A support arm on the side of a glass lifter folds in and out by hand through 90° on this pivot. Taking the lower support's underside as datum, the pin passes through a 10 mm plate, a 50 mm space holding the arm's 49 mm steel sleeve, and a second 10 mm plate, whose top is at 70 mm. All bores are 16 mm. The pin goes in from below and must come out again for service. A jolt on the arm's roller loads the pin sideways with 10.5 kN at each plate, in opposite directions. It works near the floor indoors, with occasional wet cleaning. The yearly quantity is 300.

The worst load is 10.5 kN of shear where the sleeve meets each plate. At the upper plate the tapped hole leaves 148 mm² of the 15.9 mm shank, so the shear stress is 71 MPa. The same load also bends the pin, and that governs: on a lever of about 10 mm, from the middle of the plate to just inside the sleeve, it makes 105 N·m, or 284 MPa on the drilled shank's section modulus of 369 mm³. Mild steel, which yields at 235 MPa, would stay bent. Quenched and tempered 42CrMo4 yields at about 750 MPa, 2.6 times the stress, and also withstands the sleeve's turning better. The pin is turned from quenched and tempered bar and zinc-plated against wet floors.

The shank is 70 mm long under the head and ends flush with the upper plate. Its diameter leaves 0.1 mm of play in the 16 mm bores, so it pushes in by hand. A 1 mm chamfer leads it through the three parts.

The head is 24 mm across and 5 mm thick, and seats against the lower plate. The top end is tapped M8, 20 mm deep, for a screw and a wide washer. As the pin is fitted from below, that screw also keeps it from dropping out, so it is set with threadlocker. Removing one screw frees the pin.

The model, in CadQuery:

```python
"""Stabiliser pin, drawn upside down: z = 0 is the lower plate's underside, where the head seats, and the shank runs to -z, which is up on the machine."""

import cadquery as cq

PLAY = 0.1
STAB_PIN = 16
STAB_FORK = (-23, 27)
STAB_LUG_T = 10
STAB_GAP = STAB_FORK[1] - STAB_FORK[0]

PIN_HEAD, PIN_THREAD = 5, {16: 8, 20: 8, 25: 10, 30: 10}
d = STAB_PIN
grip = STAB_GAP + 2 * STAB_LUG_T

r, m = (d - PLAY) / 2, PIN_THREAD[d]
pin = (
    cq.Workplane("XZ")
    .polyline([(0, -grip), (r - 1, -grip), (r, 1 - grip), (r, 0), (d / 2 + 4, 0), (d / 2 + 4, PIN_HEAD - 1), (d / 2 + 3, PIN_HEAD), (0, PIN_HEAD)])
    .close()
    .revolve(360, (0, 0), (0, 1))
    .faces("<Z")
    .workplane(origin=(0, 0, -grip))
    .hole(m, 2.5 * m)
)

result = pin
```
